- This part closes the underside of an orbiting bearing housing and presses a rubber boot's neck against the housing's flange.
- Datum: the housing's underside, on its axis. The lower bearing, 19 mm outside, ends flush with it; its inner ring is 11.5 mm across.
- A 10.5 mm crank neck passes through and turns.
- Tapped M3 holes in the housing: three at 12.5 mm radius, at 30, 150 and 270°. Screw heads are 1.65 mm high.
- The rubber neck lies outside the 31 mm barrel, under a flange of 44 mm. Its sealing bead is at 20 mm radius.
- A balance weight turns 5 mm below the datum.
- Load: up to 50 N down on the part when a user pulls the head off. Orbits at 3,000 rpm.
- 3,000 a year.

A flat disc does both jobs, so it is laser cut from aluminium sheet and tumbled. Aluminium keeps the orbiting mass low.

The outside is 44 mm, equal to the flange, so the rubber neck is backed on both faces and the bead at 20 mm radius lies well inside the edge.

The 16 mm bore covers 1.5 mm of the bearing's outer ring all round. It stays clear of the 11.5 mm inner ring, which turns, and leaves 2.75 mm round the crank neck.

Height is short: 5 mm down to the balance weight. At 2 mm thick plus 1.65 mm of screw head, 1.35 mm remains free. A pull of 50 N is 17 N a screw, close to the bearing's edge, so the sheet hardly bends. The three 3.4 mm holes are wider than the sheet is thick, which suits the laser.

The model, in build123d:

```python
"""Retainer. Lands on the housing, shuts the bearings in and clamps the boot's neck; z = 0 is its own underside, 2 mm below the housing's."""

from build123d import *

M3_CLEAR = 3.4
HOUSING_BORE = 16
HOUSING_SCREW_R = 12.5
FLANGE_D = 44
RETAINER_T = 2
RETAINER_SCREWS_AT = 30

with BuildPart() as retainer:
    with BuildSketch():
        Circle(FLANGE_D / 2)
        Circle(HOUSING_BORE / 2, mode=Mode.SUBTRACT)
        with PolarLocations(HOUSING_SCREW_R, 3, RETAINER_SCREWS_AT):
            Circle(M3_CLEAR / 2, mode=Mode.SUBTRACT)
    extrude(amount=RETAINER_T)

result = retainer.part
```
